Under a quadcopter's payload plate a foam cargo box hangs from a 30 mm webbing strap, 1 mm thick, that runs fore and aft and drops about 15 degrees to each side; the part wanted carries this strap and steadies the box. The plate's underside is 57.5 mm above the box's lid and has four 4.5 mm holes at ±28 mm across and ±12 mm along; a soft cushion, 148 mm across and 50 mm along, is glued under the part and is 20 mm thick when squeezed against the lid. A hard landing pulls the strap down with 77 N, the strap is threaded by hand and must not chafe, and 100 are made a year.

The part fills the 37.5 mm between plate and cushion, and has to take a strap through its middle. Sintered PA12 gives the slot, hollows and ribs in one piece at this volume.

The strap runs through a slot 32 x 3 mm, easy to thread. It lies on a saddle 7 mm high whose ends are rounded to about 5 mm, so the webbing bends down without an edge to chafe on. The low saddle keeps the strap close to the lid.

On each side of the slot stands a pillar 22 mm wide. The load goes from the saddle through the pillars to four M4 screws, about 19 N each. They enter brass inserts, since the part may come off often. Pillars and middle are hollowed to 2 mm walls, with 9 mm left solid over the pillars for the inserts.

The body is 76 x 42 mm, and a 2 mm flange reaches out to the cushion's full outline. Sloping ribs stiffen the flange's long ends.

The model, in CadQuery:

```python
"""Cradle. z = 0 is its underside, on the cushion; x runs across, y fore and aft. ARM_Z, LOWER_Z, PAYLOAD_Z, BOX_TOP and CRADLE_Z are heights over the ground."""

import cadquery as cq

ARM_Z = 334
M4_INSERT = 5.6
PLATE_T = 1.5
CLAMP_H = 13
LOWER_Z = ARM_Z - CLAMP_H - PLATE_T  # underside of the frame plate, from which the payload plate hangs on posts
POST_L, PAYLOAD_T = 15, 2
PAYLOAD_Z = LOWER_Z - POST_L - PAYLOAD_T
BOX_TOP = 245
CUSHION, CUSHION_SQUEEZE = (148, 50, 25), 5  # open-cell polyurethane, 6 kPa at this squeeze
CRADLE_Z = BOX_TOP + CUSHION[2] - CUSHION_SQUEEZE
CRADLE_W, CRADLE_L, CRADLE_WALL, SADDLE_H, SADDLE_R, STRAP_SLOT = 76, 42, 2, 7, 5, (32, 3)
CRADLE_SCREWS = [(x, y) for x in (-28, 28) for y in (-12, 12)]
UP = (True, True, False)


def mirrored(half):
    """A closed outline from its right half."""
    return [*half, *[(-x, y) for x, y in reversed(half)]]


high, slot_w, slot_h = PAYLOAD_Z - CRADLE_Z, *STRAP_SLOT
pillar = (CRADLE_W - slot_w) / 2

base = cq.Workplane("XY").box(*CUSHION[:2], CRADLE_WALL, centered=UP).edges("|Z").fillet(3)
block = cq.Workplane("XY").box(CRADLE_W, CRADLE_L, high, centered=UP).edges("|Z").fillet(3)
# ribs out to the cushion's ends
ribs = (
    cq.Workplane("XZ", origin=(0, CRADLE_WALL, 0))
    .polyline(mirrored([(CUSHION[0] / 2 - 4, CRADLE_WALL), (CRADLE_W / 2, SADDLE_H)]))
    .close()
    .extrude(2 * CRADLE_WALL)
)
# the strap's slot, over a rounded saddle
saddle = cq.Workplane("XY").box(slot_w, CRADLE_L, 2 * SADDLE_H).edges("|X").fillet(SADDLE_R - 0.1)
slot = (
    cq.Workplane("XY", origin=(0, 0, CRADLE_WALL))
    .box(slot_w, CUSHION[1], SADDLE_H + slot_h - CRADLE_WALL, centered=UP)
    .cut(saddle)
)
well = cq.Workplane("XY", origin=(0, 0, SADDLE_H + slot_h)).box(
    slot_w, CRADLE_L - 2 * CRADLE_WALL, high - SADDLE_H - slot_h, centered=UP
)
pockets = (
    cq.Workplane("XY")
    .rarray(slot_w + pillar, 1, 2, 1)
    .rect(pillar - 2 * CRADLE_WALL, CRADLE_L - 2 * CRADLE_WALL)
    .extrude(high - 9)
)
screws = cq.Workplane("XY", origin=(0, 0, high)).pushPoints(CRADLE_SCREWS).circle(M4_INSERT / 2).extrude(-9)

cradle = base.union(block).union(ribs).cut(slot).cut(well).cut(pockets).cut(screws)

result = cradle
```
